- Body of an electric cylinder: guides the piston, keeps it from turning and carries the front cap.
- Datum: the lower end face; x points to the motor, whose side is 40 mm from the axis.
- Inside, end to end: lower spigot 8 mm, buffer 14, piston 60, stroke 250, buffer 13, upper spigot 20. Spigots are 43.8 mm across; the piston's guides suit a 44 mm bore.
- A guide block 6 mm wide on the piston reaches 24.2 mm from the axis, at −x.
- Four M5 screws at 42 × 42 mm enter each end by up to 12 mm.
- Two magnetic switches for 5 mm T-slots must slide along it, facing −y.
- M5 ports: on +y at 18 and 49 mm; on +x, 11 mm from the top.
- Loads: 1,350 N on the lower screws when the leg is pulled, and on the front cap if the piston runs into its buffer; 1.27 N m of torque.
- 180 a year, indoors.

Switch slots, a keyway and four screw holes all run the full length, which is what an extrusion gives without milling. One die in 6063 serves all 180 barrels a year. They are sawn to 365 mm, the sum of what lies inside, and anodised.

The section is 54 mm square with its corners rounded off to 72 mm. That leaves 2.7 mm between the T-slots and the bore, and 2.5 mm behind the keyway. The keyway is 6.3 mm wide, so the guide block slides freely. Slots on both flanks keep the section symmetrical there.

An extruded bore isn't true enough for the piston and the spigots, so it is honed to 44 H11 from each end. A 1 mm chamfer leads the guide strips and spigots in.

The screw holes are tapped M5, 14 mm deep, at both ends. The full load at either end puts 1,350 / 4 = 338 N on each screw.

CAD program (build123d, mm):

```python
"""Barrel."""

from build123d import *

TAP_DRILL = {3: 2.5, 4: 3.3, 5: 4.2}
YOKE_H = 37
RECESS = 2
COVER_T, HOUSING_T = 12, 32
COVER_Z = YOKE_H - RECESS
HOUSING_Z = COVER_Z + COVER_T
FLANGE_Z = HOUSING_Z + HOUSING_T
TIE_SQUARE = 42
BARREL_W, BARREL_CORNER_D, BORE, BARREL_L = 54, 72, 44, 365
SLOT_AT, SLOT_W, SLOT_UNDER, SLOT_LIP, SLOT_DEPTH = 13.5, 5, 6.5, 1.2, 4.5  # T-slot for cylinder switches
RIB_W, RIB_DEPTH = 2, 0.6
KEYWAY_W, KEYWAY_TO = 6.3, 24.5
BARREL_TAP = 14
PORT_DOWN = 11
BREATHER_UP, BARREL_LEAD = 18, 1
OVERRUN = 5
PARKED = 20
NUT_PORT_AT = 7
BLOCK_T = 23
BLOCK_LIP_H = 5
BEARING_W = 8
LOCK_H = 11
BARREL_Z = FLANGE_Z + BLOCK_T
BEARING_Z = FLANGE_Z + BLOCK_LIP_H
LOCK_Z = BEARING_Z + 2 * BEARING_W
NUT_PROUD = 8
NUT_Z = LOCK_Z + LOCK_H + OVERRUN
PISTON_Z = NUT_Z + NUT_PROUD
NUT_PORT_UP = PISTON_Z + NUT_PORT_AT + PARKED - BARREL_Z
ON_FLOOR = (Align.CENTER, Align.CENTER, Align.MIN)
HANGING = (Align.CENTER, Align.CENTER, Align.MAX)


def grid(width, height, x=0, y=0):
    """The corners of a rectangle."""
    return [(x + a * width / 2, y + b * height / 2) for a, b in ((1, 1), (-1, 1), (-1, -1), (1, -1))]


TIES = grid(TIE_SQUARE, TIE_SQUARE)


def barrel_outline():
    with BuildSketch() as outline:
        Rectangle(BARREL_W, BARREL_W)
        Circle(BARREL_CORNER_D / 2, mode=Mode.INTERSECT)
    return outline.sketch


def barrel_section(bore=BORE):
    """The extrusion: two switch slots in each flank, and a keyway for the guide block."""
    with BuildSketch() as section:
        add(barrel_outline())
        with Locations(*grid(2 * SLOT_AT, BARREL_W)):
            Rectangle(SLOT_W, 2 * SLOT_DEPTH, mode=Mode.SUBTRACT)
        with Locations(*grid(2 * SLOT_AT, BARREL_W - SLOT_DEPTH - SLOT_LIP)):
            Rectangle(SLOT_UNDER, SLOT_DEPTH - SLOT_LIP, mode=Mode.SUBTRACT)
        with Locations(*grid(BARREL_W, 2 * SLOT_AT)):
            Rectangle(2 * RIB_DEPTH, RIB_W, mode=Mode.SUBTRACT)
        Circle(bore / 2, mode=Mode.SUBTRACT)
        Rectangle(KEYWAY_TO, KEYWAY_W, align=(Align.MAX, Align.CENTER), mode=Mode.SUBTRACT)
        with Locations(*TIES):
            Circle(TAP_DRILL[5] / 2, mode=Mode.SUBTRACT)
    return section.sketch


with BuildPart() as barrel:
    extrude(barrel_section(), amount=BARREL_L)
    with Locations(*[(x, y, z) for x, y in TIES for z in (BARREL_TAP, BARREL_L)]):
        Cylinder(5 / 2, BARREL_TAP, align=HANGING, mode=Mode.SUBTRACT)
    with Locations(Pos(0, 0, BARREL_L - PORT_DOWN) * Rot(0, 90, 0), *[Pos(0, 0, z) * Rot(-90, 0, 0) for z in (BREATHER_UP, NUT_PORT_UP)]):
        Cylinder(5 / 2, BARREL_W, align=ON_FLOOR, mode=Mode.SUBTRACT)
    with Locations(Pos(0, 0, BARREL_L), Rot(180, 0, 0)):
        Cone(BORE / 2 - 1, BORE / 2 + BARREL_LEAD, BARREL_LEAD + 1, align=HANGING, mode=Mode.SUBTRACT)

result = barrel.part
```
